- A visible band round a delivery robot, between base and doors. It hides the lower door drives. 2,000 a year.
- Datum: x from the centreline, y rearward from the wheel axis, z from the floor.
- It lies on the base cover's flat top at z 299, a wedge that widens from about x ±36 at y −134 to ±226 at y 68. Ahead of the wedge the cover lies at z 272 or lower, and at (±150, −240) it slopes down and outward.
- The base cover's gate is on that flat top at (0, −105). Its vestige needs a space 10 mm wide and 0.7 mm deep under the belt.
- A lidar at y −168 reaches z 295 and looks out below it.
- Doors start at z 361.5, with their face at y −260 and sides at x ±230.
- The tail cover's edge is at y 102 at z 299 and leans forward 3 degrees.
- 20 mm posts pass through at (±58, −80) and (±199, 80).
- Available fixings: 5 mm shoulder studs at (±22, −99), heads from z 302; M4 threads at (±130, 80).
- A sonar looks forward through two 16.5 mm eyes at x ±16.5, z 314.
- Drips from above must not reach the electronics under the middle.
- It must come off without lifting the cabin.

Since the cabin stays in place, the belt has to leave forwards. All openings for posts and studs therefore run out to the rear. Two screws behind hold it; in front its floor slides under the stud heads, where it is thinned by 0.3 mm for play.

It is an open tray of 3 mm PC-ABS, moulded so that floor, walls and kerb are one piece. It stands from z 299 to 358.5, which leaves a 3 mm seam under the doors, and 2 mm proud of their face. The walls have 1 degree of draft. The rear edge leans 3 degrees, parallel to the tail cover, so the mould can shut along it and the 2 mm seam stays even.

A kerb 4 mm high guards the middle opening in front and at both sides, and two 8 mm drains at (±150, −240) let water out away from the electronics. The sonar's two 17 mm holes need a slide in the mould.

The model, in FreeCAD:

```python
"""Belt."""

import math
import FreeCAD as App
import Part
from FreeCAD import Vector

HALF, FRONT, CORNER = 230, -260, 50  # half the cabinet's width, its door face, its upright corners
WALL, SEAM = 3, 3
DRAFT = 1
SHUT_OFF = 3  # lean of an edge along which cavity and core shut on each other
GATE_ROOM, GATE_RELIEF = 10, 0.7  # width and depth that the next piece leaves free for a sprue's vestige
NECK_GATE_Y = -105
LOW_SEAM = 360
TAIL_SEAM = 100
NECK_Z = 299
BELT = (HALF + 2, FRONT - 2, 200, CORNER + 2, 20)
SONAR_X, SONAR_Z, SONAR_D = 16.5, 314, 17
DRAIN, DRAIN_D = (150, -240), 8  # in the belt's floor, over the base's sloping shoulder
POST = 20
CABIN_POSTS = [(199, -160), (199, 30)]
RISERS = [(58, -80), (CABIN_POSTS[0][0], 80)]
NECK_STUD = (22, -99)
NECK_SCREW = (130, 80)
STUD_PLAY = 0.3
KERB_Y = -96
M4_CLEAR = 4.5
M5_CLEAR = 5.5


def lean(length, angle=DRAFT):
    return length * math.tan(math.radians(angle))


def both(points):
    """Each point on the right, then its image on the left."""
    return [(side * p[0], *p[1:]) for p in points for side in (1, -1)]


def rounded(corners):
    """A polygon through (x, y, radius)."""
    points = [Vector(x, y, 0) for x, y, _ in corners]
    arcs = []
    for i, (x, y, radius) in enumerate(corners):
        p = points[i]
        if not radius:
            arcs.append((p, None, p))
            continue
        back = (points[i - 1] - p).normalize()
        ahead = (points[(i + 1) % len(points)] - p).normalize()
        half_angle = back.getAngle(ahead) / 2
        reach = radius / math.tan(half_angle)
        middle = (back + ahead).normalize() * (radius / math.sin(half_angle) - radius)
        arcs.append((p + back * reach, p + middle, p + ahead * reach))
    edges = []
    for i, (start, middle, end) in enumerate(arcs):
        if middle is not None:
            edges.append(Part.Arc(start, middle, end).toShape())
        edges.append(Part.LineSegment(end, arcs[(i + 1) % len(arcs)][0]).toShape())
    return Part.Wire(edges)


def symmetric(right):
    return rounded([*right, *[(-x, y, r) for x, y, r in reversed(right)]])


def plan(outline, inset=0):
    half, front, rear, r_front, r_rear = outline
    return symmetric([(half - inset, front + inset, r_front - inset), (half - inset, rear - inset, r_rear - inset)])


def stack(*rows):
    """A solid lofted through (height, plan)."""
    return Part.makeLoft([outline.translated(Vector(0, 0, z)) for z, outline in rows], True, True)


def prism(outline, z, height, x=0, y=0):
    """An upright solid on a plan that is moved to (x, y, z)."""
    return Part.Face(outline.translated(Vector(x, y, z))).extrude(Vector(0, 0, height))


def rear_end(angle):
    """All that lies behind the end of belt or base cover; the end's top leans forward by the angle."""
    block = Part.makeBox(500, 200, 100, Vector(-250, TAIL_SEAM, NECK_Z - 20))
    block.rotate(Vector(0, TAIL_SEAM, NECK_Z), Vector(1, 0, 0), angle)
    return block


def riser_slot(half, y, grow=0):
    """Open to the rear, so that belt and base cover draw off forward from under the cabin"""
    room = POST / 2 + 1.5 + grow
    return symmetric([(half + room, y - room, 3 + grow), (half + room, TAIL_SEAM + 10, 0)])


def neck_openings():
    openings = [prism(riser_slot(*RISERS[0]), NECK_Z, WALL)]
    for x, _ in both([(RISERS[1][0], 0)]):
        openings.append(prism(riser_slot(0, RISERS[1][1]), NECK_Z, WALL, x))
    for x, y in both([NECK_SCREW]):
        openings.append(Part.makeCylinder(M4_CLEAR / 2, WALL, Vector(x, y, NECK_Z)))
    for x, y in both([NECK_STUD]):
        keyhole = symmetric([(M5_CLEAR / 2, -3, 2.5), (M5_CLEAR / 2, 3, 0), (M5_CLEAR, 9, 0)])
        openings.append(prism(keyhole, NECK_Z, WALL, x, y))
    return openings


def belt_body(inset):
    top = LOW_SEAM - SEAM / 2
    bottom = NECK_Z + inset
    body = stack((bottom, plan(BELT, inset + lean(top - bottom))), (top, plan(BELT, inset)))
    return body.makeFillet(4.5 - inset, [e for e in body.Edges if e.CenterOfMass.z < bottom + 0.1])


belt = belt_body(0).cut(belt_body(WALL))

# a kerb keeps drips off the electronics under the middle
floor = NECK_Z + WALL
half = RISERS[0][0]
kerb = stack(
    (floor, riser_slot(half + 3, KERB_Y - 2)),
    (floor + 4, riser_slot(half + 3, KERB_Y - 2, -lean(4))),
).cut(stack(
    (floor, riser_slot(half + 1, KERB_Y)),
    (floor + 4, riser_slot(half + 1, KERB_Y, lean(4))),
))
belt = belt.fuse(kerb).removeSplitter()

# play under the studs' heads
for x, y in both([NECK_STUD]):
    belt = belt.cut(prism(symmetric([(7, -5.5, 3), (7, 9, 0)]), floor - STUD_PLAY, STUD_PLAY, x, y))

belt = belt.cut(rear_end(SHUT_OFF))

for opening in neck_openings():
    belt = belt.cut(opening)
for x, y in both([DRAIN]):
    belt = belt.cut(Part.makeCylinder(DRAIN_D / 2, WALL, Vector(x, y, NECK_Z)))

for x, z in both([(SONAR_X, SONAR_Z)]):
    belt = belt.cut(Part.makeCylinder(SONAR_D / 2, 10, Vector(x, FRONT + 6, z), Vector(0, -1, 0)))

# over the base cover's gate, and open to the rear
gate = symmetric([(GATE_ROOM / 2, NECK_GATE_Y - GATE_ROOM / 2, 4), (GATE_ROOM / 2, RISERS[0][1], 0)])
belt = belt.cut(prism(gate, NECK_Z, GATE_RELIEF))

result = belt.removeSplitter()
Part.show(result)
```
